- Closes one end of a robot's lower body, 920 x 620 with 130 corners. Datum: floor level and the body's centre; the corner centres lie at x 330, y ±180.
- Side covers meet it at x 326.
- A steel strip inside, z 28 to 48, lies 127 from the corner centres and takes seven M4 screws at z 35, through a bumper rail outside.
- The bumper's lead comes in through the end at y 125, z 35.
- Two magnets 20 across, glued inside the end at y ±165, z 135, hold the cover upright against a steel bulkhead at x 444.
- A laser scanner stands in one corner, on its diagonal, 93 out from the corner centre: body 46 x 62 up to z 205, head 47 across up to z 258. It needs a clear level view outward, and is put in from above.
- A charging block, 160 x 60, shows through the end at z 147.
- A lifting skirt moves inside, 59 from the corner centres. The lifting frame comes down to z 294.
- Indoors, visible. 150 a year.

This is a shell 620 wide and 246 high, wanted 150 times a year. An injection mould that size would be hard to pay off, so I form it from ABS sheet over a tool, to 3 mm, then rout, drill and paint it.

The lower wall runs from z 22 to a rounded shoulder at 194. There the cover steps in by 64 mm to a neck, which leaves the open band that the scanner looks through. The neck has 4 mm to the skirt inside it and 3.5 mm to the scanner's head outside. It ends at z 268, 26 mm under the lifting frame, so a finger isn't pinched.

The corners turn through 88 degrees, not 90, so the side returns open slightly and come off the tool. An opening in the shoulder lets the scanner in with room for its screws, and the charging block gets 0.5 mm all round.

The step is closed but for the scanner's opening. Nothing else on the robot needs a way through it, and any further hole would let dust and spills in.

The model, in FreeCAD:

```python
"""Front cover."""

import math
import FreeCAD as App
import Part
from FreeCAD import Vector

LENGTH, WIDTH, CORNER = 920, 620, 130
CX, CY = LENGTH / 2 - CORNER, WIDTH / 2 - CORNER  # centres of the plan's corners
SEAM, SEAM_GAP = 326, 0.8
COVER_T, COVER_IN = 3, CORNER - 3
SHOULDER_Z, SHELF_RISE, NECK_R, NECK_TOP = 194, 3, 66, 268  # the neck ends a finger's width under the lift frame
WRAP = 88  # the end covers stop short of a quarter turn, for draft
RAIL_Z = 35
BUMPER_LEAD, LEAD_HOLE = 125, 6  # hole for the switch strip's lead
END_RAIL_SCREWS = (-150, 0, 150)
CORNER_SCREWS = (30, 75)
CHARGE_Z = 147
CHARGE_W = 160
CHARGE_H = 60
LIDAR_W = 62
FLOOR_Z = 22
CLEAR = {3: 3.4, 4: 4.5, 5: 5.5, 6: 6.6, 8: 9}
SIDES = (-1, 1)
UP = Vector(0, 0, 1)


def outline(points):
    """A polygon in the XZ plane; a third number rounds that corner."""
    corners = [Vector(p[0], 0, p[1]) for p in points]
    bends = []
    for i, p in enumerate(points):
        at = corners[i]
        if len(p) > 2:
            back = (corners[i - 1] - at).normalize()
            ahead = (corners[(i + 1) % len(corners)] - at).normalize()
            half = back.getAngle(ahead) / 2
            start = at + back * (p[2] / math.tan(half))
            end = at + ahead * (p[2] / math.tan(half))
            middle = at + (back + ahead).normalize() * (p[2] / math.sin(half) - p[2])
            bends.append((start, middle, end))
        else:
            bends.append((at,))
    edges = []
    for i, bend in enumerate(bends):
        edges.append(Part.LineSegment(bends[i - 1][-1], bend[0]).toShape())
        if len(bend) > 1:
            edges.append(Part.Arc(*bend).toShape())
    return Part.Face(Part.Wire(edges))


def diagonal(points):
    """Points along and across a corner's diagonal, in the plan."""
    return [(CX + (u - v) * math.sqrt(0.5), CY + (u + v) * math.sqrt(0.5)) for u, v in points]


def bore(d, depth, at, out):
    """A drill that enters at a point, against the outward direction."""
    return Part.makeCylinder(d / 2, depth, at, out * -1)


def end_band(section, seam=SEAM + SEAM_GAP / 2):
    """A section (radius, z) led round the +x end of the body, from seam to seam."""
    c, n = math.cos(math.radians(WRAP)), math.sin(math.radians(WRAP))
    parts = bent_bar(section, WRAP)
    for s in SIDES:
        centre = Vector(CX, s * CY, 0)
        face = outline(section).translated(centre).rotated(centre, UP, s * WRAP)
        parts.append(face.extrude(Vector(-n, s * c, 0) * (CX - seam + 8)))
    band = parts[0].multiFuse(parts[1:])
    behind = Part.makeBox(20, WIDTH + 2, NECK_TOP + 10, Vector(seam - 20, -WIDTH / 2 - 1, 0))
    return band.cut(behind).removeSplitter()


def bent_bar(section, wrap):
    """The same along the +x end, and so many degrees round each corner."""
    face = outline(section)
    parts = [face.translated(Vector(CX, -CY, 0)).extrude(Vector(0, 2 * CY, 0))]
    for s in SIDES:
        centre = Vector(CX, s * CY, 0)
        parts.append(face.translated(centre).revolve(centre, Vector(0, 0, s), wrap))
    return parts


CORNER_WAYS = [(s, App.Rotation(UP, s * angle).multVec(Vector(1, 0, 0))) for s in SIDES for angle in CORNER_SCREWS]
END_SCREWS = [(Vector(LENGTH / 2, y, RAIL_Z), Vector(1, 0, 0)) for y in END_RAIL_SCREWS] + [(Vector(CX, s * CY, RAIL_Z) + out * CORNER, out) for s, out in CORNER_WAYS]  # on the cover, with the outward direction
COVER_INSIDE = [(NECK_R - COVER_T, NECK_TOP), (NECK_R - COVER_T, SHOULDER_Z + SHELF_RISE - COVER_T + 0.1, 5), (COVER_IN, SHOULDER_Z - COVER_T + 0.1, 6), (COVER_IN, FLOOR_Z)]
COVER_SECTION = [(CORNER, FLOOR_Z), (CORNER, SHOULDER_Z, 9), (NECK_R, SHOULDER_Z + SHELF_RISE, 2), (NECK_R, NECK_TOP)] + COVER_INSIDE


def lidar_opening(z, height):
    centre = Vector(CX, CY, z)
    ring = Part.makeCylinder(CORNER - 8.5, height, centre).cut(Part.makeCylinder(NECK_R + 3, height, centre))
    edge = diagonal([(55, -LIDAR_W / 2 - 2.5), (190, -LIDAR_W / 2 - 2.5)])
    points = [Vector(x, y, z) for x, y in edge + [(CX + 15, edge[1][1] + 30), (CX + 15, edge[0][1])]]
    sector = Part.Face(Part.makePolygon(points + points[:1])).extrude(Vector(0, 0, height))
    opening = ring.common(sector).Solids[0]
    return opening.makeFillet(8.5, [e for e in opening.Edges if e.BoundBox.ZLength > height / 2])


def charge_window(depth):
    w, h = CHARGE_W + 1, CHARGE_H + 1
    window = Part.makeBox(depth, w, h, Vector(LENGTH / 2 - depth, -w / 2, CHARGE_Z - h / 2))
    return window.makeFillet(3.5, [e for e in window.Edges if e.BoundBox.XLength > depth / 2])


cover = end_band(COVER_SECTION)
tools = [lidar_opening(SHOULDER_Z - 8, 20)]
for place, out in END_SCREWS:
    tools.append(bore(CLEAR[4], 6, place + out, out))
tools.append(bore(LEAD_HOLE, 5, Vector(LENGTH / 2, BUMPER_LEAD, RAIL_Z), Vector(1, 0, 0)))
tools.append(charge_window(5))
for tool in tools:
    cover = cover.cut(tool)

result = cover
Part.show(result)
```
